A plate joins the motor and the screw housing of an electric cylinder above a belt box. Zero is the screw's axis and the plate's underside; the motor's axis is at x = -75.

Above, the housing has a 39.8 x 4 pilot, held by M5 screws from below on a 38 mm square, heads 8.5 x 5. The motor has a 50 x 3 spigot and 5.5 mm holes on a 70 mm circle, at 45 degrees. It must slide 2 mm each way along x to tighten the belt. Its M5 screws enter two steel bars, 60 x 10 x 5, lying across x and nowhere below zero. An M3 screw with a 5.5 mm head pulls the outer bar from the plate's end.

Below, the box covers x = -115 to 35 and is 70 deep. Its M5 screws come at x = 28.5, -28.5 and -86, y = ±28.5, and reach 9.5 mm in. Housing and box pull apart with 2,030 N. Indoors, 1,000 a year.

Nearly every feature can be cut from below, so I mill it from 6061 flat bar, face it to 10 mm and anodise it. Ten millimetres gives the box's screws through threads with full engagement.

The spigot opening and the four screw holes are slots with 4 mm between end centres, which is the 2 mm of travel each way. The bars lie in pockets 16 x 64 and 6.5 deep. The pockets give the 10 mm bars room to move and leave 3.5 mm of plate for the motor's screws to clamp.

The outer pocket ends 7.25 mm from the plate's end. A counterbore 3.5 deep there hides the M3 head and leaves 3.75 mm for it to pull against. Housing screws sit in counterbores 5.5 deep, 0.5 mm clear of the box joint, with 4.5 mm under their heads. The 40 mm bore takes the housing's pilot.

The model, in build123d:

```python
"""Motor plate."""

import math
from build123d import *

BOLT_SQUARE = 38
BORE = 40
M3_CLEAR = 3.4
M3_CBORE = 6
M5_CLEAR = 5.5
M5_CBORE = 9.5
CENTRES = 75
BOX_L = 150
BOX_R = 5
BOX_END = 35
PLATE_T = 10
BOX_W = 70
BOX_BOLT = 28.5
END_BOLT = -86
PLATE_CBORE_H = 5.5
TAKE_UP, MOTOR_SLOT_W, BAR_SLOT_L, BAR_SLOT_W, BAR_SLOT_R, BAR_SLOT_H = 2, 50.2, 64, 16, 3, 6.5
NUT_BAR_T = 5
DRAW_CBORE_H = 3.5
DRAW_Z = BAR_SLOT_H - NUT_BAR_T / 2
BOX_X = BOX_END - BOX_L / 2
MOTOR_CIRCLE = 70
MOTOR_BOLT = MOTOR_CIRCLE / 2 * math.sin(math.radians(45))
CORNERS = [(x * BOLT_SQUARE / 2, y * BOLT_SQUARE / 2) for x, y in ((1, 1), (-1, 1), (-1, -1), (1, -1))]
BOX_BOLTS = [(x, side * BOX_BOLT) for x in (BOX_BOLT, -BOX_BOLT, END_BOLT) for side in (1, -1)]
NUT_BARS = [(side * MOTOR_BOLT - CENTRES, 0) for side in (-1, 1)]
MOTOR_BOLTS = [(x, side * MOTOR_BOLT) for x, _ in NUT_BARS for side in (1, -1)]  # the motor's screws


def disc(d, z0, z1, mode=Mode.ADD):
    """A round boss or bore between two heights, at the current locations."""
    with Locations((0, 0, (z0 + z1) / 2)):
        Cylinder(d / 2, abs(z1 - z0), mode=mode)


def bore(d, z0, z1):
    disc(d, z0, z1, Mode.SUBTRACT)


with BuildPart() as plate:
    with BuildSketch():
        with Locations((BOX_X, 0)):
            RectangleRounded(BOX_L, BOX_W, BOX_R)
    extrude(amount=PLATE_T)
    with BuildSketch():  # the motor slides to tighten the belt
        with Locations((-CENTRES, 0)):
            SlotCenterToCenter(2 * TAKE_UP, MOTOR_SLOT_W)
        with Locations(*MOTOR_BOLTS):
            SlotCenterToCenter(2 * TAKE_UP, M5_CLEAR)
    extrude(amount=PLATE_T, mode=Mode.SUBTRACT)
    with BuildSketch():  # its nut bars slide with it
        with Locations(*NUT_BARS):
            RectangleRounded(BAR_SLOT_W, BAR_SLOT_L, BAR_SLOT_R)
    extrude(amount=BAR_SLOT_H, mode=Mode.SUBTRACT)
    with Locations(Pos(BOX_END - BOX_L, 0, DRAW_Z) * Rot(0, 90, 0)):  # a screw draws the outer bar
        bore(M3_CBORE, 0, DRAW_CBORE_H)
        bore(M3_CLEAR, 0, BAR_SLOT_W)
    Hole(BORE / 2)
    with Locations(*CORNERS):
        Hole(M5_CLEAR / 2)
        bore(M5_CBORE, 0, PLATE_CBORE_H)
    with Locations(*BOX_BOLTS):
        Hole(5 / 2)  # M5

result = plate.part
```
